Please draw the bare circuit board for a palm-sized quadcopter. It lies flat between the two halves of the body. The origin is midway between the motors, +y to the tail; mm.

The room inside the walls ends at x ±11.8, y -13 at the nose and y 12 at the tail, or 13.5 within x ±3.5. Along each diagonal a channel, 6.8 wide at the nose and 6 to 6.7 at the tail, leads on to a motor, whose leads rise 23.8 from the origin. Four pins of 1.3 on the lower half, at (±15.1, ±15.6), are to locate the board. Posts of 2.9 from the upper half pass through it at (±12.7, ±13.2), and the halves, drawn together by a screw in each post, hold it there. Five cell leads of 0.6 come up past its +x edge between y 2.4 and 6.2. Foam presses on it from below with 2.5 N. At the posts the halves leave it a height of 0.8 mm. Indoor use, 200,000 a year.

Glass-epoxy laminate, FR4, 0.8 mm thick, fits the height and takes soldered parts on both faces. The outline is routed.

It follows the walls at a distance of 0.25 mm, to leave as much area as possible for circuits. Four short arms, 6.3 mm wide at the nose and 5.5 to 6 mm at the tail, reach into the channels as far as the pins and end 22.5 mm from the origin, clear of the motor leads.

Each tip is forked by a slot 1.45 mm wide, open outward. The four slots lie on crossing diagonals, so together they fix the board in both directions with 0.15 mm of play. The post holes are 3.15 mm, looser than the slots, so that the pins and not the posts decide the position.

A notch in the +x edge, 4.2 mm long and 1.3 mm deep, passes the cell leads. Outer corners are rounded to 0.8 mm.

The model, in CadQuery:

```python
"""Flight board. The body's outline with four short arms, whose forked tips take the frame's pins and which the screws clamp"""

from math import cos, radians
import cadquery as cq

MOTOR_XY = 19.5
ARM_HALF = 4.35
NOSE_CORNER, SIDE_CORNER, REAR_CORNER = (6.7, -14), (12.8, 7.6), (6.8, 13)
TAIL_ROOT_X, TAIL_CORNER = 4.9, (4.2, 14.5)
SCREW_X = 12.7
SCREW_Y = 13.2
SOCKET_D = 3.15
PIN_D = 1.3
PIN_OUT = 3.4
PIN_PLAY = 0.15
BOARD_T, BOARD_INSET, BOARD_REACH, BOARD_CORNER = 0.8, 1.25, 22.5, 0.8
LEAD_NOTCH_Y, LEAD_NOTCH_W, LEAD_NOTCH_DEPTH, LEAD_NOTCH_CORNER = 4.3, 4.2, 1.3, 0.5
CORNERS, ARM_ANGLES = ((1, -1), (1, 1), (-1, 1), (-1, -1)), (-45, 45, 135, 225)
SCREW_PLACES = [(sx * SCREW_X, sy * SCREW_Y) for sx, sy in CORNERS]


def plan(inset):
    """The outline of body and arms, drawn in by inset."""
    side = ARM_HALF * cos(radians(45))
    far, near = MOTOR_XY + side, MOTOR_XY - side
    half = [NOSE_CORNER, (near, -far), (far, -near), (SIDE_CORNER[0], -SIDE_CORNER[1]), SIDE_CORNER,
            (far, near), (near, far), REAR_CORNER, (TAIL_ROOT_X, REAR_CORNER[1]), TAIL_CORNER]
    points = half + [(-x, y) for x, y in reversed(half)]
    return cq.Workplane("XY").polyline(points).close().offset2D(-inset, "intersection")


reach = cq.Workplane("XY").box(2 * BOARD_REACH, 2 * BOARD_REACH, 4 * BOARD_T).rotate((0, 0, 0), (0, 0, 1), 45)
board = plan(BOARD_INSET).extrude(BOARD_T).intersect(reach).edges("|Z").fillet(BOARD_CORNER)

# the cell's leads come up here
notch = (
    cq.Workplane("XY")
    .center(SIDE_CORNER[0] - BOARD_INSET, LEAD_NOTCH_Y)
    .rect(2 * LEAD_NOTCH_DEPTH, LEAD_NOTCH_W)
    .extrude(BOARD_T)
)
notch_corners = cq.selectors.BoxSelector(
    (0, LEAD_NOTCH_Y - LEAD_NOTCH_W / 2 - 0.1, 0),
    (BOARD_REACH, LEAD_NOTCH_Y + LEAD_NOTCH_W / 2 + 0.1, BOARD_T),
)
board = board.cut(notch).edges("|Z").edges(notch_corners).fillet(LEAD_NOTCH_CORNER)

slot = (
    cq.Workplane("XY")
    .center(PIN_OUT + PIN_D, 0)
    .slot2D(2 * PIN_D + PIN_D + PIN_PLAY, PIN_D + PIN_PLAY)
    .extrude(BOARD_T)
)
for (x, y), angle in zip(SCREW_PLACES, ARM_ANGLES):
    board = board.cut(slot.rotate((0, 0, 0), (0, 0, 1), angle).translate((x, y, 0)))

board = board.faces(">Z").workplane(origin=(0, 0, 0)).pushPoints(SCREW_PLACES).hole(SOCKET_D)

result = board
```
